The back disc of a small blower wheel joins 30 blades to the hub and runs at 2,800 rpm. All sizes are from the shaft's axis. The hub has a 30 mm spigot and a flange with four 4 mm rivets on a 22 mm radius. Each blade ends in a tab of 1 mm sheet, bent to an L with 9 mm legs and a 7 mm inside radius. The L's outer corner lies at 95 mm; one leg points inward, 25° off the radius, and the other leans outward. The tabs are peened over behind the disc, and each pulls outward with about 34 N. The blades reach out to 101.2 mm and the housing begins at 110.7 mm. The air is coarsely filtered room air. Yearly number: 600.

Thirty curved slots in exact places are a laser job; at 600 discs a year a punch tool would stand idle. The sheet is 1.2 mm galvanised steel, soft enough to take peened tabs and protected well enough for room air before the fine filter.

The disc is 204 mm across, just covering the blades' tips and nearly 9 mm clear of the housing. Each slot copies the tab's L with 0.1 mm of play all round: the tabs drop in, and peening fills the gap.

Outside each slot 2.7 mm of rim remains. The tab's 34 N shears two sections of 2.7 × 1.2 mm, about 5 MPa, so the rim is not at risk.

The bore is 30.2 mm, so the hub's spigot centres the disc and the rivets, in 4.1 mm holes, carry the torque. What unbalance is left is taken out on the finished wheel.

The part in CadQuery (millimetres):

```python
"""Wheel disc."""

import cadquery as cq

SHEET = 1
RIVET_HOLE = {3: 3.1, 4: 4.1}
HUB_PLAY = 0.2
HUB_D = 30
HUB_RIVET_R = 22
WHEEL_D = 204
DISC_T = 1.2
BLADES = 30
BLADE_AT = 95
BLADE_R = 7
BLADE_ANGLE = 25
TAB_PLAY = 0.1

TAB_LEG = BLADE_R + 2 * SHEET


def blade_section(leg, more=0):
    """A blade's or a tab's section, grown by more all round."""
    bend = BLADE_R + SHEET
    end = leg + more
    inside = SHEET + more
    return (
        cq.Workplane("XY")
        .moveTo(-end, -more)
        .lineTo(-bend, -more)
        .tangentArcPoint((more, bend), relative=False)
        .lineTo(more, end)
        .lineTo(-inside, end)
        .lineTo(-inside, bend)
        .tangentArcPoint((-bend, inside), relative=False)
        .lineTo(-end, inside)
        .close()
    )


def slotted_disc(bore):
    slot = (
        blade_section(TAB_LEG, TAB_PLAY)
        .extrude(DISC_T)
        .rotate((0, 0, 0), (0, 0, 1), -BLADE_ANGLE)
        .val()
    )
    slots = (
        cq.Workplane("XY")
        .polarArray(BLADE_AT, 0, 360, BLADES)
        .eachpoint(lambda loc: slot.moved(loc))
    )
    return cq.Workplane("XY").circle(WHEEL_D / 2).circle(bore / 2).extrude(DISC_T).cut(slots)


rivet_holes = (
    cq.Workplane("XY")
    .polarArray(HUB_RIVET_R, 45, 360, 4)
    .circle(RIVET_HOLE[4] / 2)
    .extrude(DISC_T)
)

result = slotted_disc(HUB_D + HUB_PLAY).cut(rivet_holes)
```
